Warm air must not leak round the door of an incubator. A frame seals it; this is one of the frame's two upright sides.

- Seat: a flat steel lip, 22 mm wide.
- Corners: it meets horizontal strips of the same section at both ends. Their centre lines are 654 mm apart.
- Screws: two heads, 8 mm across and 3.5 mm high, stand on the seat's centre line, 180 mm above and below the middle. They are to be hidden.
- Door: a flat face that stops 8 mm from the seat.
- Force: the whole frame, 2,400 mm along its centre line, may push the door back with 100 N at most.
- Up to 80 °C on the chamber side; wiped with 70% ethanol.
- Opened and shut daily, 800 pieces a year.

A low force over 2.4 m of seal calls for a hollow profile that bends. The section is an arch 22 mm wide and 10 mm high, which the door squeezes by 2 mm, or 20%.

Its wall is 0.8 mm. I estimate 80 N for the whole frame, still to be tested, so this side takes 80 × 654 / 2,400 = 22 N. Bending stiffness grows with the cube of the wall: at 1.2 mm the frame would push with 3.4 times as much, about 270 N.

The arch stands on two feet, each 6 mm wide, which take the adhesive. The 10 mm gap between them clears the 8 mm screw heads, and the squeezed arch still passes 3.7 mm above them.

EPDM takes the heat and the ethanol. The even wall suits extrusion, and one profile serves the whole frame. Both ends are cut at 45°, 676 mm apart outside and 632 mm inside, so that the hollow arches meet at the corners and can be bonded there.

Without vents, the frame would miss the 100 N limit. With its feet and corners bonded, its air could only creep out past the screws. If the squeeze takes a tenth of the hollow's volume, the pressure on the arch's 10 mm flat top would add up to 270 N to the rubber's 80 N. So this side has two 3 mm vents, punched through its outer wall, centred 3 mm above the seat and 100 mm above and below the middle. They open only to the room, so no warm air gets out, and with the same two in the other upright they serve the whole frame.

The tenth is 168 mm² × 2,400 mm / 10 = 40 cm³, and the four vents have 28 mm² together. If the squeeze lasts 0.1 s, the air needs about 0.34 kPa to get out, which adds 8 N: 88 N in all, and the rubber's 80 N once the door is shut. A slam pushes harder, but for less than 0.1 s.

The part in build123d (millimetres):

```python
"""Gasket upright. A hollow profile along x, mitred at both ends, whose arch hides the screws on its seat."""

from build123d import *

SIDES = (-1, 1)
SEAL_HIGH = 338
GASKET_W = 22
GASKET_H = 10
SEAL_Z = SEAL_HIGH - GASKET_W / 2
GASKET_WALL = 0.8  # 60 Shore A: the door squeezes the whole frame 2 with about 80 N, this side with 22 N
GASKET = [(-GASKET_W / 2, 0, 0), (-5, 0, 0), (-5, GASKET_WALL, 0), (GASKET_WALL - GASKET_W / 2, GASKET_WALL, 0),
          *[(s * (GASKET_W / 2 - GASKET_WALL), GASKET_H - GASKET_WALL, 6 - GASKET_WALL) for s in SIDES],
          (GASKET_W / 2 - GASKET_WALL, GASKET_WALL, 0), (5, GASKET_WALL, 0), (5, 0, 0), (GASKET_W / 2, 0, 0),
          (GASKET_W / 2, GASKET_H, 6), (-GASKET_W / 2, GASKET_H, 6)]  # across, high, corner radius
VENT_D, VENT_X, VENT_Z = 3, 100, 3  # they let the squeezed air out to the room, through the outer wall on the longer side, +y


def outline(points):
    """A face through (u, v, corner radius) points."""
    with BuildSketch() as face:
        Polygon(*[p[:2] for p in points], align=None)
        for u, v, r in points:
            if r:
                fillet(face.vertices().sort_by_distance((u, v, 0))[0], r)
    return face.sketch.face() if face.sketch.face().normal_at().Z > 0 else -face.sketch.face()


length = 2 * SEAL_Z

with BuildPart() as part:
    with BuildSketch(Plane.YZ):
        add(outline(GASKET))
    extrude(amount=length, both=True)
    for s in SIDES:
        split(bisect_by=Plane((s * length / 2, 0, 0), z_dir=(-s, 1, 0)))
    with Locations(*[(s * VENT_X, GASKET_W / 2, VENT_Z) for s in SIDES]):
        Cylinder(VENT_D / 2, 4 * GASKET_WALL, rotation=(90, 0, 0), mode=Mode.SUBTRACT)

result = part.part
```
